When a robot swings past its range, this part on the turning turret must strike a fixed stop on the base. It sits on an upright face 212 mm from the swing axis, with two M10 threads 22 mm apart on a level line. That face is the floor of a slot 44.2 mm wide and 12 mm deep, whose cheeks may take side load. The stop is an upright pin with a rubber sleeve of 40 mm diameter, its axis at 226 mm radius; the sleeve spans 33 to 58 mm below the threads. Contact must come 172° either way from the position opposite the pin. The blow reaches 35 kN, sideways, and may act at the very tip. Under the part's path the base's roof lies 117 mm below the threads. 400 a year.

A 35 kN side blow governs everything here. The part is cut from 20 mm plate of tempered 42CrMo4. A cut edge this thick strays too far for the slot, so the body's two sides are milled to 44 mm, within 0.05 mm. Then the part is drilled, tumbled and blackened.

A 44 mm square body fills the slot with 0.1 mm a side. The 11 mm screw holes leave 0.5 mm, so the cheeks take the blow before the screws do.

A tongue hangs 30 mm below the body and ends 52 mm under the threads, overlapping the sleeve by 19 mm. It tapers from 28 mm at the root to 16 mm at the tip. With the force at the tip, the root sees 35,000 x 30 / (20 x 28² / 6) = 402 MPa. Mild steel would yield; this steel does not.

The taper also sets the angle. At the sleeve's top the tongue is 23.6 mm wide, so contact comes at 180° - asin((20 + 11.8) / 226) = 172°. Being symmetrical, it stops both directions alike.

The model, in build123d:

```python
"""Turret dog, drawn lying flat: the origin is midway between the screws on the slot's floor, y is up, and z points away from the swing axis."""

from collections import namedtuple
from build123d import *

WAYS = {"+X": (1, 0, 0), "-X": (-1, 0, 0), "+Y": (0, 1, 0), "-Y": (0, -1, 0), "+Z": (0, 0, 1), "-Z": (0, 0, -1)}
CENTRE = [(0, 0)]
Holes = namedtuple("Holes", "plane points d depth kind sunk pitch", defaults=("drill", 0, None))


def facing(way, x=0, y=0, z=0):
    """The plane through (x, y, z) that looks this way."""
    return Plane((x, y, z), x_dir=WAYS["+Y" if "X" in way else "+X"], z_dir=WAYS[way])


def pair(pitch):
    return [(-pitch / 2, 0), (pitch / 2, 0)]


CLEAR = {3: 3.4, 4: 4.5, 5: 5.5, 6: 6.6, 8: 9, 10: 11, 12: 13.5, 16: 18}
BASE_R = 200
TURRET_DOG_SCREWS = Holes(facing("+X", BASE_R + 12, 0, 205), pair(22), 10, 25, "tap")
DOG_T, DOG_W, DOG_H, DOG_TONGUE = 20, 44, 44, (28, 16, 30)  # the tongue: width at its root and its tip, length


def outline(corners, plane=Plane.XY):
    """A polygon; a corner with a third number is rounded to that radius."""
    flat = [corner[:2] for corner in corners]
    clockwise = sum(a[0] * b[1] - a[1] * b[0] for a, b in zip(flat, flat[1:] + flat[:1])) < 0
    with BuildSketch(plane) as shape:
        Polygon(*(flat[::-1] if clockwise else flat), align=None)
        for x, y, *radius in corners:
            if radius:
                fillet(shape.vertices().sort_by_distance((x, y, 0))[0], radius[0])
    return shape.sketch


def pierce(d, points=CENTRE, plane=Plane.XY):
    """Holes right through."""
    with Locations(*[plane.location * Pos(x, y) for x, y in points]):
        Hole(d / 2)


(root, tip, drop), side, top = DOG_TONGUE, DOG_W / 2, DOG_H / 2
half = [(side, top, 3), (side, -top, 3), (root / 2, -top, 4), (tip / 2, -top - drop, 3)]
with BuildPart() as dog:
    extrude(outline(half + [(-x, y, r) for x, y, r in half[::-1]]), DOG_T)
    pierce(CLEAR[TURRET_DOG_SCREWS.d], TURRET_DOG_SCREWS.points)

result = dog.part
```
